Carries a finger's tilt servo on the output shaft of its swivel servo. Datum: where the vertical swivel axis meets the level tilt axis; heights upward.

- Swivel shaft, from above: hexagon 5.03 mm across flats, from 28.0 down to 26.3 mm, its last 0.25 mm chamfered. An M2 screw with a 7 mm head, 0.8 mm high, draws it in from below. Stall torque 2.0 N m, no play allowed.
- The swivel servo's case begins at 28.3 mm.
- Tilt servo, below: 18 mm wide, 18.4 mm thick along the tilt axis, top at 25 mm with 6 mm corners. Two M2 threads behind its inner face, at 18 mm height and 6.8 mm to either side, under 3.3 mm of cover.
- An arm on that inner face tilts ±100° and rises to 9.8 mm.
- A second bracket lies against the tilt servo's outer face, 9.2 mm from the swivel axis, up to 28 mm height and beyond. It reaches round to a bearing on top of the swivel servo and shares the bending load.
- Fixed parts leave a 15.5 mm radius round the swivel axis.
- 150 a year.

The hexagon settles the material. Its full flats are 1.45 mm long and 2.89 mm wide, so at stall they bear 2 × 2,000 N mm / (1.45 × 2.89²) = 330 MPa. 6061 would yield near 275 MPa; 7075 holds. The bracket is milled and its 5.00 mm hexagon is broached right through, 0.03 mm tight on the shaft.

The top is about 3 mm thick. A 7.4 mm recess from below, 1.2 mm deep, hides the screw head above the servo and leaves 1.8 mm for the hexagon.

Below the top, a cradle follows the servo's rounded corners for 3.5 mm with 0.05 mm of play, so torque does not rest on the screws alone. A plate 2.3 mm thick runs down the inner face and takes two countersunk M2 screws. It ends at 10.6 mm height, 0.8 mm above the highest reach of the arm. The farthest corner turns at 14.9 mm radius, inside the 15.5 mm allowed.

CAD program (build123d, mm):

```python
"""Root bracket."""

import math
from collections import namedtuple
from functools import cache
from build123d import *

NOSE, TAIL, TAIL_CORNER, CASE = 9, 25, 6, 9.2
MOUNTS = ((18, 6.8), (18, -6.8))
HEX_FLATS = 5
EAR_IN = 9.5
EAR_OUT = 11.3
POCKET_PLAY = 0.05
HORN_HEAD = (7, 0.8)
SWIVEL_Z = TAIL + 3 + EAR_IN
BRACKET_HALF, BRACKET_LOW, BRACKET_OUT = 9.5, 10.6, 11.5
PITCH = {2: 0.4, 3: 0.5}
CLEARANCE = {2: 2.2, 3: 3.4, 6: 6.6}
HEAD_SINK = {2: 4.5, 3: 6.72}
UP = (0, 0, 1)
Drilling = namedtuple("Drilling", "at along d depth thread sink flat", defaults=(0, 0, False))


def sunk(at, along, size, depth):
    """Clearance hole for an ISO 10642 screw."""
    return Drilling(at, along, CLEARANCE[size], depth, sink=HEAD_SINK[size])


def drill(holes):
    """Cuts these holes out of the part that is being built."""
    for h in holes:
        core = (h.d - PITCH[h.d]) / 2 if h.thread else h.d / 2
        mouth = [(h.sink / 2 + 0.2, -0.2), (h.d / 2, (h.sink - h.d) / 2)] if h.sink else [(h.d / 2, -0.5 * (not h.flat))]
        step = [(h.d / 2, h.thread), (core, h.thread)] if 0 < h.thread < h.depth else []
        floor = h.d / 2 if h.thread >= h.depth else core
        point = 0 if h.flat else floor * math.tan(math.radians(20))
        with BuildPart(mode=Mode.PRIVATE) as cutter:
            turn([(0, mouth[0][1]), *mouth, *step, (floor, h.depth), (0, h.depth + point)])
        add(cutter.part.moved(Plane(h.at, z_dir=h.along).location), mode=Mode.SUBTRACT)


def outline(*corners):
    """A polygon through (x, y) or (x, y, corner radius)."""
    with BuildSketch() as sketch:
        Polygon(*[c[:2] for c in corners], align=None)
        for c in corners:
            if len(c) > 2:
                fillet(sketch.vertices().sort_by_distance((c[0], c[1], 0))[0], c[2])
    return sketch.sketch


def turn(profile, mode=Mode.ADD):
    """Revolves a profile of (radius, z) about Z."""
    revolve(outline(*profile).moved(Plane.XZ.location), Axis.Z, mode=mode)


def slab(sketch, low, high, plane=Plane.XY, mode=Mode.ADD):
    """Extrudes a sketch between two heights over a plane."""
    extrude(sketch.moved(plane.offset(low).location), high - low, dir=plane.z_dir, mode=mode)


def block(x0, x1, y0, y1, r=0):
    return outline(*[(*c, r) if r else c for c in ((x0, y0), (x1, y0), (x1, y1), (x0, y1))])


def hexagon(flats):
    with BuildSketch() as sketch:
        RegularPolygon(flats / 2, 6, major_radius=False)
    return sketch.sketch


FRONT_VIEW = Plane.YZ  # sketch (Y, Z), heights toward +X
CUT = Mode.SUBTRACT


def servo_outline(grow=0):
    with BuildSketch() as sketch:
        add(outline((0, -NOSE - grow), (TAIL + grow, -NOSE - grow, TAIL_CORNER + grow), (TAIL + grow, NOSE + grow, TAIL_CORNER + grow), (0, NOSE + grow)))
        Circle(NOSE + grow)
    return sketch.sketch


ROOT_TOP = SWIVEL_Z - EAR_IN
TILT_SERVO = Plane((0, 0, 0), x_dir=UP, z_dir=(-1, 0, 0))
ROOT_BRACKET_HOLES = [
    *[sunk((-BRACKET_OUT, y, x), (1, 0, 0), 2, BRACKET_OUT - CASE) for x, y in MOUNTS],
    Drilling((0, 0, TAIL), UP, HORN_HEAD[0] + 0.4, ROOT_TOP - (EAR_OUT - EAR_IN) - TAIL, flat=True),
]


@cache
def make_root_bracket():
    """Cradle for the tail of the tilt servo, on the hexagon of the swivel shaft."""
    with BuildPart() as bracket:
        slab(outline((-BRACKET_HALF, BRACKET_LOW, 2), (BRACKET_HALF, BRACKET_LOW, 2), (BRACKET_HALF, ROOT_TOP), (-BRACKET_HALF, ROOT_TOP)), -BRACKET_OUT, -CASE, FRONT_VIEW)
        slab(block(-BRACKET_HALF, BRACKET_HALF, TAIL - 3.5, ROOT_TOP), -CASE, CASE, FRONT_VIEW)
        slab(servo_outline(POCKET_PLAY), -CASE, CASE, TILT_SERVO, CUT)
        slab(hexagon(HEX_FLATS), TAIL, ROOT_TOP, mode=CUT)
        drill(ROOT_BRACKET_HOLES)
    return bracket.part


result = make_root_bracket()
```
